A cleaning robot sweeps corners with two spinning side brushes. This part joins the brush to its drive. Heights are above the floor.

- Drive shaft: 5 mm square from 11.5 mm down to 6.4 mm, with an M2.5 thread up its middle. Above the square it is 7 mm round.
- Brush: a soft rubber ring, 21 mm outside and 9.9 mm inside, from 4.3 to 7 mm. Three arms, 120 degrees apart, 6 mm wide and 4.4 mm high, are centred at 5.4 mm and start 9.2 mm from the axis.
- The robot's underside has a round recess 29.6 mm across above the brush, with its mouth at 8 mm and its roof at 12.5 mm.
- Torque: 0.1 N m when the brush jams.
- An M2.5 pan-head screw may be used; its head must not touch the floor.
- The owner replaces worn brushes. 40,000 a year.

The hub takes knocks from chair legs and skirting, so I mould it in polypropylene, which is tough and cheap.

It is a shallow cup, 27 mm across, with its floor 2.4 mm above the ground. A central post, about 10 mm thick, stretches the rubber ring by 0.1 to 0.2 mm, so the ring stays on. The ring alone would slip under a jam, so three slots in the cup's wall, 6.2 mm wide at the top, hold the arms and pass the torque.

A square hole 5.04 mm wide takes the shaft over its full 5.1 mm. At 0.1 N m each corner carries about 10 N (0.1 / 0.0025 / 4), since the flats push at a lever of half the square's side. It widens upwards, so the hub slips on easily.

The screw clamps a 1.6 mm floor under the shaft's end. Its head lies in a recess from 4.8 mm down, well clear of the ground.

The model, in build123d:

```python
"""Brush hub."""

import math
from build123d import *

DRAFT = 0.6
POST_ANGLES = (0, 120, 240)
BRUSH_HUB_D = 27


def outline(*corners):
    """A face through corners (x, y); a third number rounds that corner."""
    face = Face(Wire.make_polygon([(c[0], c[1], 0) for c in corners]))
    for x, y, radius in (c for c in corners if len(c) > 2 and c[2]):
        face = face.fillet_2d(radius, [min(face.vertices(), key=lambda v: math.dist((v.X, v.Y), (x, y)))])
    return face if face.normal_at().Z > 0 else -face


def rect(x0, x1, y0, y1, r=0):
    return outline((x0, y0, r), (x1, y0, r), (x1, y1, r), (x0, y1, r))


def pad(face, z0, z1, draft=DRAFT):
    """The face at z0, extruded to z1 and narrowing on the way (widening, if draft is negative)."""
    solid = Solid.extrude(Pos(0, 0, z0) * face.faces()[0], (0, 0, z1 - z0))
    if not draft:
        return solid
    return solid.draft([f for f in solid.faces() if abs(f.normal_at().Z) < 0.5], Plane((0, 0, z0), z_dir=(0, 0, z1 - z0)), draft)


def rod(at, d, z0, z1, draft=0):
    """A round pin or hole that is d across at z1, and wider by its draft at z0."""
    plane, length = Plane((*at, z0), z_dir=(0, 0, z1 - z0)), abs(z1 - z0)
    if draft:
        return Solid.make_cone(d / 2 + length * math.tan(math.radians(draft)), d / 2, length, plane)
    return Solid.make_cylinder(d / 2, length, plane)


def turned(*profile, arc=(0, 360)):
    """The profile (r, z), revolved about z."""
    return Solid.revolve(Rot(0, 0, arc[0]) * (Plane.XZ * outline(*profile)), arc[1] - arc[0], Axis.Z)


def cut(*shapes):
    add(list(shapes), mode=Mode.SUBTRACT)


r = BRUSH_HUB_D / 2
with BuildPart() as hub:
    add(turned((0, 2.4), (r - 0.1, 2.4, 2), (r, 7.4), (r - 1.5, 7.4), (r - 1.6, 4.3), (5.05, 4.3), (4.95, 11.5), (0, 11.5)))
    cut(pad(rect(-2.52, 2.52, -2.52, 2.52), 6.4, 11.5, -DRAFT), rod((0, 0), 2.8, 2, 7), pad(rect(-2.8, 2.8, -2.8, 2.8, 0.6), 2, 4.8, 0))
    cut(*[Rot(0, 0, a) * pad(rect(9, r + 1, -3.1, 3.1), 7.4, 2, 1) for a in POST_ANGLES])

result = hub.part
```
